A gripper's synchronising pinion turns on this fixed axle, in a lined bush of 10 mm bore, and loads it sideways with 1,092 N when one jaw is blocked. Heights count from the floor of a 19 mm recess, 1.6 mm deep, in the housing: the pinion's lower face must be carried at 1.7 mm, its bush spans 1.9 to 8.9 mm, and above it a cover has a 9.95 mm hole from 9.0 to 14.6 mm, where a floor with a 6 mm opening closes it. Only 1.5 mm of metal separates the recess from a pressurised cylinder, so its floor must not be pressed on; 600 axles a year.

The load falls between two supports, so the axle uses both. A 9.98 mm journal is pressed into the cover with 0.03 mm of interference until it meets the floor. An 18.98 mm collar at the other end fits the housing's recess with 0.02 mm of play, so it supports without pressing.

The length of 14.5 mm leaves the collar 0.1 mm clear of the thin floor. The collar is 1.6 mm thick and carries the pinion at the right height.

With supports about 11 mm apart, 1,092 N bends the journal with 2.9 N·m, or 30 MPa. Wear decides the material instead: stainless 420, turned in one chucking so that collar and journal share an axis, hardened through and ground. A round-bottomed relief, 9.7 mm in diameter, lets the wheel grind up to the collar. It is sunk 0.2 mm into the collar's face: resting on that face, its round section would cut the journal only from 0.15 mm above the collar and leave a ring of full diameter in the corner, which the wheel can't finish. In the face the relief is 11.5 mm across, so the pinion, bored 12 mm for its bush, still rests outside it. The cover's 6 mm opening allows the axle to be pressed out again.

The part in CadQuery (millimetres):

```python
"""Pinion axle. The collar's underside is at Z = 0, which is 0.1 above the floor of the housing's recess; the cover holds the other end."""

import cadquery as cq

HEIGHT = 66.4  # of the whole gripper, along its own Y, which runs against this part's Z
LEAD_IN = 0.3  # at the mouth of a fit
MOUTH = 0.2  # chamfer on the collar's lower edge
PAD_T = 6.8
PAD_Y = -HEIGHT / 2 + PAD_T
GEAR_SLOT_Y = -19
AXLE_D, COLLAR_D = 10, 19  # bores of the bush and of the recess in the body
AXLE_PLAY = 0.02
AXLE_RUN_D = AXLE_D - AXLE_PLAY
AXLE_SEAT = 5.6
AXLE_RELIEF_D, AXLE_RELIEF_R, AXLE_RELIEF_SINK = 9.7, 0.5, 0.2  # round-bottomed, and sunk into the collar's face to clear the corner
COLLAR_T, COLLAR_PROUD = 1.6, 0.1  # the pinion rests on it, and it stays clear of the recess's floor
PINION_Y = GEAR_SLOT_Y - COLLAR_PROUD
AXLE_L = PINION_Y + COLLAR_T - (PAD_Y - AXLE_SEAT)

collar = COLLAR_D - AXLE_PLAY
relief = (
    cq.Workplane("XZ")
    .moveTo(AXLE_RELIEF_D / 2 + AXLE_RELIEF_R, COLLAR_T + AXLE_RELIEF_R - AXLE_RELIEF_SINK)
    .circle(AXLE_RELIEF_R)
    .revolve(360, (0, 0, 0), (0, 1, 0))
)
axle = (
    cq.Workplane("XY")
    .circle(collar / 2)
    .extrude(COLLAR_T)
    .faces(">Z")
    .workplane()
    .circle(AXLE_RUN_D / 2)
    .extrude(AXLE_L - COLLAR_T)
    .faces("<Z")
    .edges()
    .chamfer(MOUTH)
    .faces(">Z")
    .edges()
    .chamfer(LEAD_IN)
    .cut(relief)
)

result = axle
```
